A battery tray rolls by hand into its bay, and a guide on each side wall must line it up with a blind-mating plug.
- Tray: 317 mm wide, painted steel sides, 80 kg.
- Bay: 329 mm between walls.
- The plug's pins float 2 mm each way.
- Each wall has three M4 threads in a level row, 220 mm apart. From the middle one there is room for 320 mm toward the mouth and 300 mm inward.
- The tray's side is flat for 30 mm above and below that row.
- The tray may arrive off centre and must not catch on an end or a screw.
- No grease, since the bay holds electrics.
- 80 a year, two per tractor.

The plug sets the thickness. Two 5 mm strips leave 329 − 10 − 317 = 2 mm, so the tray can stray 1 mm each way, half of what the pins accept.

HDPE slides on painted steel without grease and doesn't scrape the paint. It comes as strip, so the piece is only sawn, bevelled and drilled, which suits 80 a year. It is 30 mm high and 570 mm long, which guides the tray over nearly its whole way in.

At the mouth the end is cut back 8.7 mm over the 5 mm thickness. That gives a ramp of 30° to the tray's path and opens the entry to the full width of the bay. The three screw holes are countersunk 0.5 mm deeper than the heads need, so the tray rubs on plastic only.

The part in FreeCAD (millimetres):

```python
"""Tray guide."""

import math

import FreeCAD as App
import Part
from FreeCAD import Vector

CLEAR = {3: 3.4, 4: 4.5, 5: 5.5, 6: 6.6, 8: 9, 10: 11, 12: 13.5}
SINK = 2.24  # head of an ISO 10642 screw, in diameters
GUIDE = (570, 30, 5)
GUIDE_LEAD = 60
GUIDE_SCREW_XS = (-220, 0, 220)
GUIDE_SINK = 0.5


def countersink(shape, points, z, thread, deeper=0):
    radius = SINK * thread / 2 + deeper
    for x, y in points:
        hole = Part.makeCylinder(CLEAR[thread] / 2, 2 * z, Vector(x, y, -z / 2))
        head = Part.makeCone(0, radius, radius, Vector(x, y, z - radius))
        shape = shape.cut(hole).cut(head)
    return shape


long, wide, t = GUIDE
lead = t * math.tan(math.radians(GUIDE_LEAD))
profile = Part.makePolygon([
    Vector(-long / 2, -wide / 2, 0),
    Vector(long / 2, -wide / 2, 0),
    Vector(long / 2 - lead, -wide / 2, t),
    Vector(-long / 2, -wide / 2, t),
    Vector(-long / 2, -wide / 2, 0),
])
guide = Part.Face(profile).extrude(Vector(0, wide, 0))
guide = countersink(guide, [(x, 0) for x in GUIDE_SCREW_XS], t, 4, GUIDE_SINK)

result = guide
Part.show(result)
```
